- Job: carry the cowl of a small tracked machine, and give the bonnet's rear edge something to lie on.
- Positions are in the plate's own plane: x to the right of the machine's centreline, y forward from its datum.
- Below: two posts, 30 mm wide and 50 mm deep, centred at (±100, 305).
- Above: the cowl, held by three M6 bolts from the top at (104, 100), (-76, 266) and (80, 420).
- The cowl ends at y = 508. The bonnet begins at y = 512 and rests near the centreline.
- Keep clear of two holes in the cowl: 96 mm across at (0, 57) for a hand lever that swings, and 104 mm across at (-120, 420) for a hot exhaust.
- All covers together weigh 25 kg.
- 400 a year, outdoors.

Three scattered bolts and two holes to avoid make an odd outline, which a laser cuts as easily as a square. The plate is 5 mm S235, thick enough for five turns of M6 thread, so no nuts are needed under a closed cowl.

From the posts, an arm that narrows to 34 mm reaches back past the lever hole to the first bolt. Forward, the left side stops at y = 345 and the edge moves in to x = -50, 18 mm clear of the exhaust hole. The right side runs on to the third bolt. A tongue 100 mm wide then ends at y = 536, so the bonnet laps it by 24 mm.

If all 25 kg sat on the tongue's tip, the plate would see about 70 MPa just ahead of the posts: 245 N x 191 mm on a section 167 mm wide. A window with rounded corners is cut between the posts and behind them.

The model, in build123d:

```python
"""Roof plate."""

import math
from build123d import *

ADD = Mode.ADD
CUT = Mode.SUBTRACT


def upright(face):
    return face if face.normal_at().Z > 0 else -face


def outline(points, radius=0):
    """A face from its corners, rounded by radius, or by a third number at a corner."""
    corners, runs = [Vector(p[0], p[1]) for p in points], []
    for k, p in enumerate(points):
        r, here = p[2] if len(p) > 2 else radius, corners[k]
        back, on = (corners[k - 1] - here).normalized(), (corners[(k + 1) % len(points)] - here).normalized()
        half = math.radians(back.get_angle(on)) / 2
        reach = r / math.tan(half)
        runs.append((here + back * reach, here + (back + on).normalized() * (r / math.sin(half) - r), here + on * reach) if r else (here,))
    edges = []
    for run, following in zip(runs, runs[1:] + runs[:1]):
        edges += [Edge.make_three_point_arc(*run)] if len(run) > 1 else []
        edges += [Edge.make_line(run[-1], following[0])] if (run[-1] - following[0]).length > 1e-6 else []
    return upright(Face(Wire(edges)))


def disc(d, at=(0, 0)):
    return Face(Wire.make_circle(d / 2, Plane((*at, 0))))


def oblong(x0, x1, y0, y1, radius=0):
    return outline([(x0, y0), (x1, y0), (x1, y1), (x0, y1)], radius)


def pad(face, z0, z1, mode=ADD, plane=Plane.XY, taper=0):
    """Extrudes one face or several from z0 to z1 on a plane."""
    faces = [plane.offset(z0) * f for f in (face if isinstance(face, list) else [face])]
    way = plane.z_dir * (z1 - z0)
    add([Solid.extrude_taper(f if z1 > z0 else -f, way, taper) if taper else Solid.extrude(f, way) for f in faces], mode=mode)


def block(x0, x1, y0, y1, z0, z1, radius=0, mode=ADD):
    pad(oblong(x0, x1, y0, y1, radius), z0, z1, mode)


def holes(points, d, z0, z1, plane=Plane.XY):
    pad([disc(d, p) for p in points], z0, z1, CUT, plane)


ROOF_PLATE_T = 5
ROOF_BOLTS = [(104, 100), (-76, 266), (80, 420)]

# The cowl is bolted to it, and the bonnet lies on its tongue
corners = [(-118, 150), (40, 150), (84, 84), (118, 84), (118, 340), (96, 440), (50, 470), (50, 536), (-50, 536), (-50, 345), (-118, 345)]
with BuildPart() as part:
    pad(outline(corners, 10), 0, ROOF_PLATE_T)
    block(-50, 66, 182, 300, 0, ROOF_PLATE_T, 20, CUT)
    holes(ROOF_BOLTS, 6, 0, ROOF_PLATE_T)

result = part.part
```
